Job: carry a valve stem on two pivot rollers and take the lift of four springs. Datum: the block's underside, on the stem's axis.

The stem has a 30 mm journal with a 6 mm key on its right. A 53 mm ring, with a bellows of the same diameter above it, bears on the block 17 up; a 45 mm locknut clamps from below. The pivot axis runs left to right, 37 up. Each roller runs on a pin whose shoulder bears 36.5 from the centre and whose 11 mm shank reaches 8.5 inward.

Springs of 14 mm diameter stand at (±24, ±20). Compressed to 24 mm, their lower ends are 10 below the datum. Side plates 74 apart guide the block through 5 mm plastic pads, 4 long. Covers stand 31 in front and behind, and a flange 50 up.

Each pin carries 3.8 kN front to back. Dry air, light grease. Make 300 a year.

The pivot lies 20 mm above the face that the ring bears on, beside the bellows, so the block is a U: a base 73 x 58 x 17 mm with two arms. Each arm is 9 mm thick, which leaves 1 mm to the bellows and holds the pin's whole shank. They end 48 mm up, 2 mm below the flange.

At 28 mm wide, an arm bends under 3,800 x 20 / 1,176 = 65 MPa. I choose 42CrMo4, milled and nickel plated, which carries that easily and holds a press fit.

Both 11 mm pin holes are bored in one line, so the rollers share an axis. The 30 mm bore has a through keyway 6 mm wide.

The spring pockets are 14.5 mm wide and 14 mm deep from below. That gives the springs their 24 mm and leaves a 3 mm roof. Two pad holes in each side, 3.6 mm deep, let the pads stand out 0.4 mm, close to the plates.

The part in OpenSCAD (millimetres):

```openscad
// Stem block.

$fn = 96;

BONNET_Z = 304;
PIVOT_Z = 283;
PIN_HOLE = 11;
HAT_ROOF = 9.5;
BELLOWS_L = 38;
LIP_H = 1.5;
BELLOWS_Z = BONNET_Z + HAT_ROOF - LIP_H - BELLOWS_L;
END_RING_T = 9.5;
END_RING_Z = BELLOWS_Z - LIP_H - END_RING_T;
BLOCK_W = 73;
BLOCK_D = 58;
BLOCK_T = 17;
BLOCK_R = 4;
ARM_T = 9;
ARM_W = 28;
ARM_OVER = 11;
BLOCK_Z = END_RING_Z - BLOCK_T;
KEY_W = 6;
KEYWAY_DEPTH = 2.8;
SPRINGS = four(24, 20);
POCKET_D = 14.5;
BLOCK_POCKET = 14;
PAD_D = 5;
PAD_SUNK = 3.6;
PAD_YS = [-20, 20];
JOURNAL_D = 30;

pivot = PIVOT_Z - BLOCK_Z;
eps = 0.01;

function four(x, y) = [[x, y], [-x, y], [-x, -y], [x, -y]];

// A hole that opens at z = 0 and goes down.
module bore(d, depth) {
    translate([0, 0, -depth])
        cylinder(d = d, h = depth + eps);
}

module body() {
    linear_extrude(BLOCK_T)
        offset(r = BLOCK_R)
            square([BLOCK_W - 2 * BLOCK_R, BLOCK_D - 2 * BLOCK_R], center = true);
    for (x = [-BLOCK_W / 2, BLOCK_W / 2 - ARM_T])
        translate([x, -ARM_W / 2, BLOCK_T - eps])
            cube([ARM_T, ARM_W, pivot + ARM_OVER - BLOCK_T + eps]);
}

module yoke() {
    difference() {
        body();

        // journal and keyway
        translate([0, 0, -eps])
            cylinder(d = JOURNAL_D, h = BLOCK_T + 2 * eps);
        translate([0, -KEY_W / 2, -eps])
            cube([JOURNAL_D / 2 + KEYWAY_DEPTH, KEY_W, BLOCK_T + 2 * eps]);

        // pivot pin, through both arms
        translate([BLOCK_W / 2, 0, pivot])
            rotate([0, 90, 0])
                bore(PIN_HOLE, BLOCK_W + eps);

        // spring pockets, from below
        for (p = SPRINGS)
            translate(p)
                rotate([180, 0, 0])
                    bore(POCKET_D, BLOCK_POCKET);

        // pad pockets, in the sides
        for (side = [-1, 1], y = PAD_YS)
            translate([side * BLOCK_W / 2, y, BLOCK_T / 2])
                rotate([0, side * 90, 0])
                    bore(PAD_D, PAD_SUNK);
    }
}

yoke();
```
